- Hangs a balancer's handle on its rope and passes air and signals into the swivel below.
- Datum: top face of the swivel's cup, z up.
- Cup: Ø82 outside, Ø46 bore, four M5 threads on a 58 mm circle at 45°.
- Rope terminal: Ø16, lower end at z = 9, held by an 8 mm clevis pin along x at z = 19.5. The pin's head and washer bear 24 mm apart.
- A 3 mm bracket with a Ø47 opening lies on top at z = 9, under the same four screws.
- An air fitting and a signal socket, both M8 × 1 with Ø9.5 flanges, stand inside that opening, 18 mm from the axis at -70° and -115°.
- Below, two Ø4.4 pins at x = ±15 reach up to z = 2 and must be kept from turning.
- Load: 1,530 N, or 2,670 N if the hook snags.
- Handled daily, indoors. 150 a year.

Everything below hangs on this piece, so the rope's socket and the flange are one solid part, turned from stainless bar. It needs no coating that daily handling would chip.

The flange is Ø72 and 9 mm thick, with a 45.9 mm spigot that centres it in the cup. A Ø26 post rises from it, bored 16.5 mm for the terminal, which leaves a 4.75 mm wall. The post is slim enough to leave room for the air fitting and the socket beside it.

The clevis pin crosses the post. Spot faces 24 mm apart give its head and washer flat seats. There the pin bears on 2 × 3.75 × 8 = 60 mm², which is 26 MPa at full load and 45 when snagged.

Two M8 × 1 holes run right through for air and signals. Two blind 4.5 mm holes from below catch the pins and end 1 mm above them, so the cap seats on the cup and not on the pins.

The part in CadQuery (millimetres):

```python
"""Swivel cap."""

import math
import cadquery as cq

LEAD = 0.5
CLEAR = {3: 3.4, 4: 4.5, 5: 5.5, 6: 6.6, 8: 9, 10: 11, 12: 13.5, 16: 18, 20: 22}
CUP_BORE = 46
CUP_PCD = 58
SWIVEL_CAP_D, SWIVEL_CAP_T, SOCKET_D, SOCKET_H, LINE_HOLE_R = 72, 9, 26, 34, 18
ROPE_PIN_D = 8
ROPE_PIN_Z = 19.5
ROPE_PIN_SEAT = 12

TERMINAL_D, TERMINAL_FLOOR = 16, 9
TORQUE_PINS = [(-15, 0), (15, 0)]  # the two pins from below, which must not turn
LINE_HOLES = [(LINE_HOLE_R * math.cos(a), LINE_HOLE_R * math.sin(a)) for a in (math.radians(-70), math.radians(-115))]

top = SWIVEL_CAP_T + SOCKET_H

flange = cq.Workplane("XY").circle(SWIVEL_CAP_D / 2).extrude(SWIVEL_CAP_T).edges("%CIRCLE").chamfer(LEAD)
spigot = cq.Workplane("XY").circle((CUP_BORE - 0.1) / 2).extrude(-3).faces("<Z").edges().chamfer(LEAD)
socket = cq.Workplane("XY").circle(SOCKET_D / 2).extrude(top)

# terminal bore, with a lead-in on both edges of the socket's mouth
cap = (
    flange.union(spigot)
    .union(socket)
    .copyWorkplane(cq.Workplane("XY", origin=(0, 0, top)))
    .hole(TERMINAL_D + 0.5, top - TERMINAL_FLOOR)
    .faces(">Z")
    .edges()
    .chamfer(LEAD)
)

# holes down through the flange
flange_top = cq.Workplane("XY", origin=(0, 0, SWIVEL_CAP_T))
cap = cap.copyWorkplane(flange_top).polarArray(CUP_PCD / 2, 45, 360, 4).hole(CLEAR[5], SWIVEL_CAP_T)
cap = cap.copyWorkplane(flange_top).pushPoints(LINE_HOLES).hole(8, SWIVEL_CAP_T + 3)  # M8 x 1, for the air fitting and the socket

# rope pin hole across the socket, with a flat seat at each end
pin_plane = cq.Workplane("YZ", origin=(0, 0, ROPE_PIN_Z))
cap = cap.cut(pin_plane.circle(ROPE_PIN_D / 2 + 0.05).extrude(ROPE_PIN_SEAT, both=True))
for side in (1, -1):
    cap = cap.cut(pin_plane.workplane(offset=side * ROPE_PIN_SEAT).circle(9).extrude(side * 2))

cap = cap.cut(cq.Workplane("XY", origin=(0, 0, -3)).pushPoints(TORQUE_PINS).circle(4.5 / 2).extrude(6))

result = cap
```
